A die-cast case with a speed controller inside hangs under a flat metal plate on each arm of a drone. Seal the joint against rain and the evening hose.

Measure from the outer face of the case's end wall. The case is 76 mm wide for 115.5 mm, then narrows to a neck 42 mm wide that ends at 137 mm. The corners of the wide part have a 4 mm radius. The rim is 2.5 mm wide along the sides and 5 mm at both ends. At the neck's end a notch 35 mm wide and 16 mm deep breaks it; a plug of closed-cell EPDM foam, glued in level with the rim, fills the notch round the motor's three leads. Stops in the casting hold rim and plate 1 mm apart when the screws are tight. Inside, a rubber flange 38 mm long and 26 mm wide hangs from the plate, starting 7 mm from the datum; keep clear of it.

The four M3 screws are outside the rim. The case is opened for repair. 80,000 a year.

Four small screws can't load solid rubber evenly, so I use closed-cell EPDM foam. It is 1.5 mm thick; the stops leave 1 mm, so on the metal rim it is squeezed by a third however hard the screws are turned.

In the neck a plug of foam is too soft to back the gasket. There 16 mm of plug and 1.5 mm of gasket share the same 0.5 mm, a squeeze of only 3%, and water can pass. So I ask the plug's designer for solid EPDM rubber of about 60 Shore A, 16.5 mm high, which stands 0.5 mm above the rim; its width and the holes for the leads stay. Plug and gasket then give way by 1 mm between them. Under the foam's pressure of about 0.1 MPa the rubber, with a modulus near 4 MPa, yields 0.1 / 4 x 16.5 = 0.4 mm. The gasket takes the other 0.6 mm, a squeeze of 40%. It stays flat and of one thickness, but the neck is tight only with that plug.

The outside follows the case exactly, neck included, so a fitter sees at once that it lies right. Along the sides the strip is 3.5 mm wide on a 2.5 mm rim. The extra millimetre hangs inward, allows for a strip laid slightly off, and makes the narrow frame easier to handle. At both ends it is 5 mm, as wide as the rim. The opening starts 5 mm from the datum, which leaves 2 mm to the rubber flange.

A flat outline in sheet foam is a job for a steel-rule die. One piece without joints has no corner to leak.

The model, in build123d:

```python
"""Case gasket. The outer face of the case's end wall is at x = -187 and the neck points to +x; z = 0 lies on the rim, and the plate is above."""

from functools import cache
from build123d import *

ADD = Mode.ADD
CUT = Mode.SUBTRACT


def both_y(half):
    return [*half, *((p[0], -p[1], *p[2:]) for p in reversed(half) if p[1])]


def outline(corners, radius=0):
    """A sketch of a polygon with rounded corners; a third number gives a corner its own radius."""
    if sum(a[0] * b[1] - a[1] * b[0] for a, b in zip(corners, [*corners[1:], corners[0]])) < 0:
        corners = corners[::-1]
    with BuildSketch(mode=Mode.PRIVATE) as sketch:
        Polygon(*[c[:2] for c in corners], align=None)
        for corner in corners:
            if r := corner[2] if len(corner) > 2 else radius:
                fillet(sketch.vertices().sort_by_distance((*corner[:2], 0))[0], r)
    return sketch.sketch


def pad(corners, z0, z1, radius=0, draft=1, mode=ADD, on=Plane.XY):
    """An extrusion from z0 that narrows toward z1 by its draft."""
    plane = on if isinstance(on, Plane) else Plane(on)
    plane = plane.offset(z0)
    if z1 < z0:
        plane, corners = Plane(plane.origin, plane.x_dir, -plane.z_dir), [(c[0], -c[1], *c[2:]) for c in corners]
    prism = Solid.extrude(outline(corners, radius).face(), (0, 0, abs(z1 - z0)))
    if draft:
        prism = prism.draft([face for face in prism.faces() if abs(face.normal_at().Z) < 0.5], Plane.XY, draft)
    add(plane * prism, mode=mode)


CASE_END, CASE_SHOULDER, CASE_HALF, CASE_NECK, NECK_WALL = -187, -71.5, 38, 21, (-55, -50)
CASE_BODY = [(CASE_END, CASE_HALF), (CASE_SHOULDER, CASE_HALF), (CASE_SHOULDER, CASE_NECK, 2)]
CASE_PLAN = both_y([*CASE_BODY, (NECK_WALL[1], CASE_NECK, 1)])
LENS_WALL = 5


def case_room(wall):
    return both_y([(CASE_END + LENS_WALL, CASE_HALF - wall), (CASE_SHOULDER - wall, CASE_HALF - wall), (CASE_SHOULDER - wall, CASE_NECK - wall), (NECK_WALL[0], CASE_NECK - wall, 1)])


@cache
def make_case_gasket():  # closed-cell EPDM
    with BuildPart() as part:
        pad(CASE_PLAN, 0, GASKET_T, 4, 0)
        pad(case_room(3.5), 0, GASKET_T, 2, 0, CUT)
    return part.part


GASKET_T = 1.5

result = make_case_gasket()
```
